- The pin on which a suspension beam swings, under an indoor delivery cart.
- It passes through a steel bracket with two 4 mm legs, 40.8 mm over their outer faces, bored 12 H7 in line.
- Between the legs the beam turns on it in two bronze bushes, each bearing over 14 mm of length.
- Motion: 4 degrees each way at every bump, for years, with floor dust about.
- Load: 650 N across the pin at worst.
- It goes in from the outer side and must come out again for service with hand tools. A standard E-clip for a 9 mm groove, 1.1 mm thick, is in stock.
- Needed: 600 a year.

Strength is not the problem. Each leg takes 325 N about 9 mm from the middle of its bush, which bends a 12 mm pin to roughly 18 N/mm². Wear is, because the small swings always rub the same spot. So the pin is C45, turned, hardened and then ground to 11.96 mm, a sliding fit in the bores.

A head of 16 x 2.5 mm stops it on the outer leg. The length from head to groove is 41.4 mm, 0.6 mm more than the bracket, so the clip goes on without force. The groove is 9 mm in diameter and 1.15 mm wide for the 1.1 mm clip. Beyond it a 3 mm tip backs the clip up, and its 0.6 mm chamfer leads the pin through bushes and legs.

CAD program (CadQuery, mm):

```python
"""Pivot pin."""

import cadquery as cq

PLATE = 4
BRAKE_FROM = 28
PIVOT_D = 12
ROCKER_W = BRAKE_FROM
BUSH_FLANGE = 2
BRACKET_GAP = ROCKER_W + 2 * BUSH_FLANGE + 0.8
BRACKET_W = BRACKET_GAP + 2 * PLATE
PIVOT_PIN = dict(d=PIVOT_D - 0.04, grip=BRACKET_W + 0.6, head_d=16, head=2.5, groove_d=9, groove=1.15, tip=3)


def pin_outline(d, grip, head_d, head, groove_d, groove, tip):
    """From the tip to the head, which bears on z = 0."""
    end = -grip - groove - tip
    return [(d / 2 - 0.6, end), (d / 2, end + 0.6), (d / 2, -grip - groove), (groove_d / 2, -grip - groove), (groove_d / 2, -grip), (d / 2, -grip),
            (d / 2, 0), (head_d / 2, 0), (head_d / 2, head)]


outline = pin_outline(**PIVOT_PIN)
result = (
    cq.Workplane("XZ")
    .polyline([(0, outline[0][1]), *outline, (0, outline[-1][1])])
    .close()
    .revolve(360, (0, 0), (0, 1))
)
```
